A sprayer's deck, with a full tank on it, stands above two chassis rails on short posts. This is one of those posts.

- Datum: the rail's flat top face. The rail is mild steel tube, 40 mm wide.
- Above, a bearer of mild steel tube, also 40 mm wide, crosses the rail at right angles. Its underside is 152 mm up.
- A splash liner of 2 mm sheet hangs on the outward side, just outside the plane of the rail's side. One M6 screw holds it, 76 mm up.
- Load, with bumps on a 15° side slope: 6,000 N down, and 960 N sideways at the top.
- The joints to rail and bearer are never undone. The liner comes off for service.
- Wet, with mud and spray chemicals.
- 40 a year.

Rail and bearer are both mild steel and the joints are permanent, so the post is S235 box tube, sawn square to 152 mm and welded at both ends. A 40 × 40 mm section matches both neighbours and brings its outer face flush with the rail, where the liner hangs.

Strength leaves plenty in hand. With a 3 mm wall, 6,000 N gives 14 MPa, and 960 N at the top gives 30 MPa in bending at the foot.

The wall is too thin for a lasting M6 thread, so a 9 mm hole at 76 mm takes a rivet nut. Until that is set, the same hole vents the tube, which the two welds would otherwise close. The post is painted together with the chassis.

The model, in build123d:

```python
"""Deck post."""

import math
from build123d import *

X = Vector(1, 0, 0)
CUT = Mode.SUBTRACT
RIVET_NUT = {6: (9, 14, 6.5, 13), 8: (11, 16.5, 8, 16)}
RAIL_Z = 550
RAIL_W = 40
RAIL_H = 60
TUBE_WALL = 3
RAIL_TOP = RAIL_Z + RAIL_H / 2
DECK_Z = 775
DECK_T = 3
LINER_SCREW_Z = 656


def rounded_edges(points, closed=True):
    """Lines and tangent arcs through corners (u, v) or (u, v, radius)."""
    spots, corners = [Vector(p[0], p[1]) for p in points], []
    for k, p in enumerate(points):
        if len(p) < 3 or not p[2]:
            corners.append((spots[k], None, spots[k]))
            continue
        back, on = (spots[k - 1] - spots[k]).normalized(), (spots[(k + 1) % len(spots)] - spots[k]).normalized()
        half = math.acos(back.dot(on)) / 2
        run = p[2] / math.tan(half)
        corners.append((spots[k] + back * run, spots[k] + (back + on).normalized() * (p[2] / math.sin(half) - p[2]), spots[k] + on * run))
    edges = []
    for k, (start, middle, end) in enumerate(corners):
        if middle is not None:
            edges.append(Edge.make_three_point_arc(start, middle, end))
        following = corners[(k + 1) % len(corners)][0]
        if (closed or k < len(corners) - 1) and (following - end).length > 1e-6:
            edges.append(Edge.make_line(end, following))
    return edges


def outline(points, plane=Plane.XY):
    """A face with those corners, facing as its plane does."""
    area = sum(a[0] * b[1] - b[0] * a[1] for a, b in zip(points, [*points[1:], points[0]]))
    return plane.location * Face(Wire(rounded_edges(points if area > 0 else points[::-1])))


def oblong(u0, u1, v0, v1, r=0):
    return [(u0, v0, r), (u1, v0, r), (u1, v1, r), (u0, v1, r)]


def drill(d, spots, way, depth):
    add([Solid.make_cylinder(d / 2, depth, Plane(spot, z_dir=way)) for spot in spots], mode=CUT)


def box_tube(plane, length, width, height, wall):
    extrude(outline(oblong(-width / 2, width / 2, -height / 2, height / 2, 1.5 * wall), plane), length)
    extrude(outline(oblong(wall - width / 2, width / 2 - wall, wall - height / 2, height / 2 - wall, wall / 2), plane), length, mode=CUT)


with BuildPart() as post:
    box_tube(Plane.XY, DECK_Z - DECK_T - RAIL_W - RAIL_TOP, RAIL_W, RAIL_W, TUBE_WALL)
    drill(RIVET_NUT[6][0], [(RAIL_W / 2, 0, LINER_SCREW_Z - RAIL_TOP)], -X, TUBE_WALL)  # also vents it for welding

result = post.part
```
